- Each module of a signal tower has sprung contact pins underneath. This part steadies them, and guards them from fingers and knocks while the module is off.
- Datum: module axis and lower edge; heights go up.
- Pins: six 1.2 mm wires at radius 15 mm, 50/90/130/230/270/310°, tips at height 5.4. They need a guide at height 22. Contacts push them aside by 0.7 mm at height 6.5. They are threaded in from above.
- The module below ends at height 10.
- Lamp: 16 mm across, on the axis; finger and thumb reach it from 0° and 180°. Its light must pass.
- Posts: three, ending at height 24 in 1.8 mm studs, radius 18, 70/110/250°.
- Bore: 44.3 mm at its narrowest, with a key rib at 90°, 1.3 mm wide, reaching in to radius 20.85.
- Sounder only: two pins (50/310°), no posts; stops at height 24, circuit board on top at 30.
- 24 V, −25 to +50 °C; 80,000 a year.

The ring sits among live pins and in the lamp's light, so it is moulded in clear flame-retardant PC.

**Sleeves.** Each pin has a sleeve 5 mm across, reaching 11 mm below the plate and 8 mm above its underside. The lower end stops 1 mm above the next module. The upper end carries the sounder's board.

**Bores.** Only 1 mm of each is narrow, at 1.3 mm. It opens to 2.6 mm at both ends. The upper flare leads the wire in, and the lower one lets the pin spring: at the mouth it moves about 0.7 x 11 / 15.5 = 0.5 mm, and has 0.7 mm. A harder knock lands it on the sleeve.

**Plate.** It is 2 mm thick with a 23 mm hole for the lamp. Two 76° windows between the groups of pins admit finger and thumb, and leave a rim 1.6 mm wide.

**Place.** Three holes take the studs, a notch takes the key, and four pips reaching 44.2 mm across limit sideways play.

The model, in CadQuery:

```python
"""Guide ring. Guides and guards the pins of a module; finger and thumb reach the lamp through its two windows.
Here z = 0 is the underside of the plate, which lies at height 22 in the module"""

import math
import cadquery as cq

DRAFT = 0.6
SLOPE = math.tan(math.radians(DRAFT))
WALL = 2
STUD_HOLE = 1.9
KEY_W = 2
RING_KEY_R = 20.5
SPACING = 40
PIN_AT = [middle + k * SPACING for middle in (90, 270) for k in (-1, 0, 1)]  # two groups, with room for finger and thumb between
WIRE_HOLE = 1.3
PIN_R = 15
RING_R = 21.8
RING_BORE_R = 11.5
WINDOW_R = 20.2
WINDOW_HALF = 38
PIP_D, PIP_REACH = 1.2, 22.1  # four ribs that centre the ring in its bore
SLEEVE_D, SLEEVE_MOUTH, SLEEVE_DOWN, SLEEVE_UP = 5, 2.6, 11, 8  # guard the pins, and stop them before they yield
STRUT_R = 18
STRUTS = (70, 110, 250)


def around(angles, r):
    return [(r * math.cos(math.radians(at)), r * math.sin(math.radians(at))) for at in angles]


def turned(*points):
    """Solid of revolution from (r, z) corners."""
    return cq.Workplane("XZ").polyline(points).close().revolve(360, (0, 0, 0), (0, 1, 0))


r, end_r = SLEEVE_D / 2, SLEEVE_D / 2 - SLEEVE_DOWN * SLOPE

ring = cq.Workplane("XY").circle(RING_R).circle(RING_BORE_R).extrude(WALL)

pip = turned((0, 0), (PIP_D / 2, 0), (PIP_D / 2 - 0.2, WALL), (0, WALL))
for x, y in around((45, 135, 225, 315), PIP_REACH - PIP_D / 2):
    ring = ring.union(pip.translate((x, y, 0)))

window_start, window_end = around((-WINDOW_HALF, WINDOW_HALF), WINDOW_R)
window = (
    cq.Workplane("XY")
    .moveTo(0, 0)
    .lineTo(*window_start)
    .threePointArc((WINDOW_R, 0), window_end)
    .close()
    .extrude(WALL)
)
ring = ring.cut(window).cut(window.rotate((0, 0, 0), (0, 0, 1), 180))

key = (
    cq.Workplane("XY")
    .center(0, RING_R)
    .rect(KEY_W - 0.5, 2 * (RING_R - RING_KEY_R - 0.2))
    .extrude(WALL)
)
struts = cq.Workplane("XY").pushPoints(around(STRUTS, STRUT_R)).circle(STUD_HOLE / 2).extrude(WALL)
ring = ring.cut(key).cut(struts)

sleeve = turned((0, -SLEEVE_DOWN), (end_r, -SLEEVE_DOWN), (r, 0), (end_r, SLEEVE_UP), (0, SLEEVE_UP))
bore = turned((0, -SLEEVE_DOWN), (SLEEVE_MOUTH / 2, -SLEEVE_DOWN), (WIRE_HOLE / 2, 0), (WIRE_HOLE / 2, 1),
              (SLEEVE_MOUTH / 2, SLEEVE_UP), (0, SLEEVE_UP))
for x, y in around(PIN_AT, PIN_R):
    ring = ring.union(sleeve.translate((x, y, 0))).cut(bore.translate((x, y, 0)))

result = ring
```
